- Rear section of a survey drone's pod. It hangs the pod, about 11 kg, from the wing and carries cruise motor, rear leg, camera and avionics.
- Datum: centreline at the front joint; the wing's underside is 52 mm above it.
- Front: the fore body, 166 mm wide, from 98 to 3 below datum; over it a removable hatch, up to 79 above datum.
- Top: wing underside, falling 3° aft; M6 bolts 40 mm each side, 60 and 240 aft.
- Rear: motor plate 368 aft and 8 up, four M4 on a 60 mm circle; 65 N forward, 2.3 N·m. The motor's own screw heads stand forward of it on a 30 mm circle.
- Below: leg flange, 38 mm across, 340 aft and 45 down, 137 N at rest; camera, 70 × 62 × 42 mm, 112 aft, behind a plate 95 down.
- Port side: key socket 44 × 22 × 36 mm, 46 aft and 48 down; 12 mm safety switch, 120 aft and 46 down.
- Inside: two battery packs, 5.8 kg together, end 5 aft with a 4 mm pad behind them; avionics shelf, 22 down, on four 2.9 mm tapping screws, 35 each side at 95 aft and 25 each side at 212 aft.
- 3.8 g, dust, cooling air leaving aft; 40 a year.

At 3.8 g the pod pulls on the wing with about 11 × 3.8 × 9.81 = 410 N. A thin shell can't take that at four points, so each pair of bolts has a ring frame, a cross beam and 15 mm bosses for M6 inserts.

I sinter the body in PA12. Frames, bosses and bays then grow with the 1.6 mm wall, and 40 a year need no mould. A 10 mm lap enters the fore body for bonding. From 3 mm below datum upward the lap lies under the hatch, and stays free of adhesive so that the hatch lifts off.

The rear wall is 9 mm thick to hold the motor's inserts. A 42 mm opening in it clears the motor's own screw heads, and two 9 mm holes let cooling air out. The leg's boss stands on a 4 mm bulkhead crossed by a 4 mm keel, which spread landing loads into the shell.

The camera bay has a thick rim with a 2 mm rebate for a dust seal. The key socket sits in a recessed well. An opening under the wing gives access to the avionics once the wing is off.

CAD program (CadQuery, mm):

```python
"""Mid body."""

import math
import cadquery as cq

SIDES = (1, -1)  # port, starboard
BOND, SLIP = 0.1, 0.3  # glue line, and play of a sintered hole
WING_Z, WING_SET = 52, 3  # underside at the leading edge, and its fall aft in degrees
ROOT_CHORD = 330
ROOT_THICK = 55
PLY = 3
WING_BOLT_X, WING_BOLTS = 40, ((60, 35), (240, 20))  # station and height of each washer's seat
NOTCH_HALF, NOTCH_DEEP = 32, 16  # harness way in the leading edge, under the hatch
MOTOR_PCD = 30
LEAD_SLOT = (14, 7)
THRUST_Z = 8
CROSS_PCD = 60
OUTLET_R = 28
POD = [(-565, 1.5, -81.5, -78.5, -80, 2.3, 2.4), (-540, 18, -90, -64, -77, 2.4, 3), (-500, 42, -97, -43, -72, 2.4, 3.5),
       (-440, 67, -102, -13, -65, 2.5, 4), (-375, 82, -103, 15, -59, 2.6, 4.2), (-290, 88, -103, 45, -55, 3, 4.2),
       (-190, 88, -103, 67, -53, 3.3, 4.2), (-90, 86, -101, 77, -51, 3.5, 4.2), (0, 83, -98, 79, -49, 3.6, 4.2),
       (80, 79, -94, 77, -45, 3.6, 4.2), (155, 72, -90, 71, -38, 3.5, 4), (222, 62, -76, 62, -23, 3.2, 3.3),
       (300, 48, -51, 51, -4, 2.6, 2.5), (368, 37, -29, 45, THRUST_Z, 2, 2)]
MID_SEAM = 0
POD_END = 368
WALL = 1.6
LAP = 10
FRAME_THICK = 3
FRAME_DEEP = 6
FIREWALL = 9
SWITCH = (78, 120, -46)
KEY_AT = (66, 46, -48)
KEY = (44, 22, 36)
KEY_RECESS = (54, 32)
TRAY_Z = -84
PACK = (62, 220, 90)
PACK_Y = -215
PACK_PAD = (96, 20, 4)
SHELF_Z = -22
SHELF_SCREWS = ((35, 95), (25, 212))
CAMERA_Y = 112
CAMERA_BAY = (76, 68)
CAMERA_PLATE = (104, 84, 2)
CAMERA_SCREWS = (92, 60)
BAY_Z, REBATE = -95, 2
GASKET = 3
WEB = 4
LEG_Y = 340
LEG_PAD_Z = -45
SOCKET_D = 20
SOCKET_FLANGE = (38, 3)
SOCKET_PCD = 29
SOCKET_UP = 30
INSERT_LONG = {3: 6, 4: 8, 6: 10}
PILOT_HOLE = {2.2: 1.7, 2.9: 2.3}


def sin(degrees):
    return math.sin(math.radians(degrees))


def cos(degrees):
    return math.cos(math.radians(degrees))


PACK_Z = TRAY_Z + PLY
PACK_END = PACK_Y + PACK[1]
ON_WING = cq.Location((0, 0, WING_Z), (1, 0, 0), -WING_SET)


def span(x, y, z):
    """A block between two values on each axis."""
    return cq.Solid.makeBox(*(abs(b - a) for a, b in (x, y, z)), cq.Vector(min(x), min(y), min(z)))


def rod(start, end, d):
    start, end = cq.Vector(*start), cq.Vector(*end)
    return cq.Solid.makeCylinder(d / 2, (end - start).Length, start, end - start)


def rounded(plane, width, length, radius, high):
    """A plate with round corners, raised from a plane."""
    outline = cq.Sketch().rect(width, length).vertices().fillet(radius)
    return cq.Workplane(plane).placeSketch(outline).extrude(high)


def inward(line, depth):
    """The control points moved square to the surface, toward the inside of the section."""
    way = math.copysign(1, line[1][1] - line[0][1])
    normals = [cq.Vector(b[1] - a[1], a[0] - b[0], 0).normalized() * way for a, b in zip(line, line[1:])]
    moves = [(p + q) * (1 / (1 + p.dot(q))) for p, q in zip([normals[0], *normals], [*normals, normals[-1]])]
    return [(y + depth * m.x, z + depth * m.y) for (y, z), m in zip(line, moves)]


NOSE = 0.29 * ROOT_THICK
# Control points of the lower surface from the nose aft: a cubic curve, then one straight
ROOT_UNDER = [(0, NOSE), (0, 0.35 * NOSE), (0.06 * ROOT_CHORD, 0), (0.2 * ROOT_CHORD, 0), (ROOT_CHORD, 0)]


def pod_row(y):
    """The pod's row at any station, on curves through the given rows that never overshoot them."""
    rates = [[(v - u) / (b[0] - a[0]) for u, v in zip(a, b)] for a, b in zip(POD, POD[1:])]
    slopes = [rates[0], *([2 * p * q / (p + q) if p * q > 0 else 0 for p, q in zip(a, b)] for a, b in zip(rates, rates[1:])), rates[-1]]
    k = max(i for i, row in enumerate(POD[:-1]) if row[0] <= y)
    h = POD[k + 1][0] - POD[k][0]
    t = (y - POD[k][0]) / h
    return [(1 + 2 * t) * (1 - t) ** 2 * a + t * (1 - t) ** 2 * h * p + t * t * (3 - 2 * t) * b + t * t * (t - 1) * h * q for a, b, p, q in zip(POD[k], POD[k + 1], slopes[k], slopes[k + 1])]


def pod_section(y, inset=0):
    row, ahead = pod_row(y), pod_row(y + 1)
    half, bottom, top = (row[i] + way * inset * math.hypot(1, ahead[i] - row[i]) for i, way in ((1, -1), (2, 1), (3, -1)))
    mid, edges = row[4], []
    for high, power in ((top - mid, row[5]), (bottom - mid, row[6])):
        turns = [k * 180 / 400 for k in range(401)]
        fine = [cq.Vector(half * math.copysign(abs(cos(t)) ** (2 / power), cos(t)), y, mid + high * (sin(t) ** (2 / power) if 0 < t < 180 else 0)) for t in turns]
        run = [0]
        for a, b in zip(fine, fine[1:]):
            run.append(run[-1] + (b - a).Length)
        points = [fine[0]]
        for k in range(1, 14):
            s = run[-1] * k / 14
            i = max(j for j, length in enumerate(run) if length <= s)
            points.append(fine[i] + (fine[i + 1] - fine[i]) * ((s - run[i]) / (run[i + 1] - run[i])))
        points.append(fine[-1])
        tangents = [cq.Vector(0, 0, way * math.copysign(run[-1] / 14, high)) for way in (1, -1)]
        edges.append(cq.Edge.makeSpline(points, tangents=tangents, parameters=list(range(15)), scale=False))
    return cq.Wire.assembleEdges(edges)


def pod_loft(front, rear, inset=0):
    steps = 9
    return cq.Solid.makeLoft([pod_section(front + (rear - front) * k / steps, inset) for k in range(steps + 1)])


def pod_frame(y):
    """What a ring frame takes from the room inside the shell."""
    hole = cq.Solid.extrudeLinear(pod_section(y, FRAME_DEEP), [], cq.Vector(0, 2 * FRAME_THICK, 0))
    hole = hole.translate(cq.Vector(0, -FRAME_THICK, 0))
    return span((-100, 100), (y - FRAME_THICK / 2, y + FRAME_THICK / 2), (-110, 100)).cut(hole)


def pod_lap(y, way):
    """The lap that enters the next section."""
    return cq.Solid.extrudeLinear(pod_section(y, WALL + 0.25), [pod_section(y, 2 * WALL + 0.25)], cq.Vector(0, way * LAP, 0))


def wing_seat(depth):
    """The wing and all above it, grown downward and aft by depth."""
    under = inward(ROOT_UNDER, -depth)
    (nose_y, nose_z), end = under[0], ROOT_CHORD + 1 + depth
    seat = (
        cq.Workplane("YZ", origin=(-100, 0, 0))
        .moveTo(nose_y, nose_z)
        .bezier(under[:4])
        .lineTo(end, under[-1][1])
        .lineTo(end, 100)
        .lineTo(nose_y - 10, 100)
        .lineTo(nose_y - 10, nose_z)
        .close()
        .extrude(200)
    )
    return seat.val().moved(ON_WING)


thrust = cq.Plane(origin=(0, POD_END, THRUST_Z), xDir=(1, 0, 0), normal=(0, 1, 0))
key = cq.Plane(origin=KEY_AT, xDir=(0, 0, -1), normal=(1, 0, 0))

room = (
    cq.Workplane(obj=pod_loft(MID_SEAM - 1, POD_END - FIREWALL, WALL))
    .cut(wing_seat(2.5))
    .cut(pod_frame(MID_SEAM + FRAME_THICK / 2))
)
for y, _ in WING_BOLTS:  # frames and bosses under the wing bolts
    room = room.cut(pod_frame(y))
    room = room.cut(span((-100, 100), (y - 2, y + 6), (-16, 0)).moved(ON_WING))
    for s in SIDES:
        room = room.cut(rod((s * WING_BOLT_X, y, 0), (s * WING_BOLT_X, y, -17), 15).moved(ON_WING))
stop, bay = PACK_END + PACK_PAD[2], CAMERA_Y - CAMERA_BAY[1] / 2
room = room.cut(span((-50, 50), (stop, stop + WEB), (-110, PACK_Z + 22)))  # end stop of the packs, braced to the camera bay
for x in (-20, 0, 20):
    room = room.cut(
        cq.Workplane("YZ", origin=(x, 0, 0))
        .polyline([(stop, -110), (bay, -110), (bay, BAY_Z + 8), (stop, PACK_Z + 20)])
        .close()
        .extrude(WALL / 2, both=True)
    )
# sleeve and well of the arming socket
room = room.cut(cq.Workplane(key).rect(KEY[0] + WEB, KEY[1] + WEB).extrude(KEY[2] + 2, both=True))
room = room.cut(cq.Workplane(key).workplane(offset=-2).rect(KEY_RECESS[0] + WEB, KEY_RECESS[1] + WEB).extrude(KEY[2]))
for x, y in SHELF_SCREWS:
    room = room.cut(span((-100, 100), (y - 1.5, y + 1.5), (SHELF_Z - 9, SHELF_Z)))
    for s in SIDES:
        room = room.cut(rod((s * x, y, SHELF_Z), (s * x, y, SHELF_Z - 11), 8))
for d, high in ((SOCKET_FLANGE[0], 20), (SOCKET_D + 2 * WEB, SOCKET_UP)):  # boss of the rear leg, on a bulkhead and a keel
    room = room.cut(rod((0, LEG_Y, LEG_PAD_Z), (0, LEG_Y, LEG_PAD_Z + high), d))
room = room.cut(span((-100, 100), (LEG_Y - WEB / 2, LEG_Y + WEB / 2), (-110, LEG_PAD_Z + SOCKET_UP)))
room = room.cut(
    cq.Workplane("YZ")
    .polyline([
        (CAMERA_Y + CAMERA_BAY[1] / 2, -110),
        (POD_END, -110),
        (POD_END, LEG_PAD_Z + SOCKET_UP),
        (LEG_Y - SOCKET_D, LEG_PAD_Z + SOCKET_UP),
        (CAMERA_Y + CAMERA_BAY[1] / 2, BAY_Z + 12),
    ])
    .close()
    .extrude(WEB / 2, both=True)
)

body = (
    cq.Workplane(obj=pod_loft(MID_SEAM, POD_END))
    .cut(wing_seat(0))
    .cut(room)
    .union(pod_lap(MID_SEAM, -1).intersect(span((-100, 100), (-20, 20), (-110, WING_Z - 10))))
    .cut(span((-100, 100), (-20, 20), (WING_Z + 9, 100)))
    .cut(span((-NOTCH_HALF - 2, NOTCH_HALF + 2), (-20, NOTCH_DEEP), (WING_Z - 10, 100)))
)

# access to the avionics, under the wing
opening = cq.Sketch().polygon([(-52, 72), (52, 72), (34, 228), (-34, 228), (-52, 72)]).vertices().fillet(10)
body = body.cut(cq.Workplane(cq.Plane(ON_WING)).placeSketch(opening).extrude(-4))
for y, _ in WING_BOLTS:
    for s in SIDES:
        body = body.cut(rod((s * WING_BOLT_X, y, 2), (s * WING_BOLT_X, y, -INSERT_LONG[6] - 3), 7).moved(ON_WING))
for x, y in SHELF_SCREWS:
    for s in SIDES:
        body = body.cut(rod((s * x, y, SHELF_Z), (s * x, y, SHELF_Z - 9), PILOT_HOLE[2.9]))

# frame of the camera bay
camera = cq.Plane(origin=(0, CAMERA_Y, BAY_Z), xDir=(1, 0, 0), normal=(0, 0, 1))
body = body.union(rounded(camera, *CAMERA_PLATE[:2], 8, 13))
body = body.cut(rounded(camera, *CAMERA_BAY, 5, 20))
# rebate for the gasket
body = body.cut(rounded(camera, *(side + 2 * GASKET + SLIP for side in CAMERA_BAY), 5 + GASKET, REBATE))
body = body.cut(cq.Workplane(camera).rarray(*CAMERA_SCREWS, 2, 2).circle(2).extrude(INSERT_LONG[3] + 2, both=True))

# seat of the rear leg's socket
leg = cq.Plane(origin=(0, LEG_Y, LEG_PAD_Z), xDir=(1, 0, 0), normal=(0, 0, 1))
body = body.union(cq.Workplane(leg).circle(SOCKET_FLANGE[0] / 2 + 1).extrude(18))
body = body.cut(cq.Workplane(leg).circle(SOCKET_FLANGE[0] / 2 + 1).extrude(-15))
body = body.cut(cq.Workplane(leg).circle((SOCKET_D + SLIP) / 2).extrude(SOCKET_UP + 1, both=True))
body = body.cut(cq.Workplane(leg).polarArray(SOCKET_PCD / 2, 45, 360, 4).circle(2).extrude(INSERT_LONG[3] + 2, both=True))

switch = cq.Plane(origin=SWITCH, xDir=(0, 0, -1), normal=(1, 0, 0))
body = body.union(cq.Workplane(switch).circle(9).extrude(-7))
body = body.cut(cq.Workplane(switch).circle(6.1).extrude(9, both=True))

body = body.cut(rounded(key, *KEY_RECESS, 4, KEY[2]))
body = body.cut(cq.Workplane(key).rect(KEY[0] + 2 * BOND, KEY[1] + 2 * BOND).extrude(-KEY[2]))
body = body.cut(cq.Workplane(key).rect(KEY[0] - WEB, KEY[1] - WEB).extrude(-KEY[2] - 3))

# firewall: motor screws, cooling outlets and the way for the leads
body = body.cut(
    cq.Workplane(thrust)
    .circle(MOTOR_PCD / 2 + 6)
    .polarArray(CROSS_PCD / 2, 45, 360, 4)
    .circle(2.5)
    .pushPoints([(OUTLET_R, 0), (-OUTLET_R, 0)])
    .circle(4.5)
    .pushPoints([(0, -OUTLET_R)])
    .slot2D(*LEAD_SLOT)
    .extrude(-FIREWALL - 1)
)

result = body
```
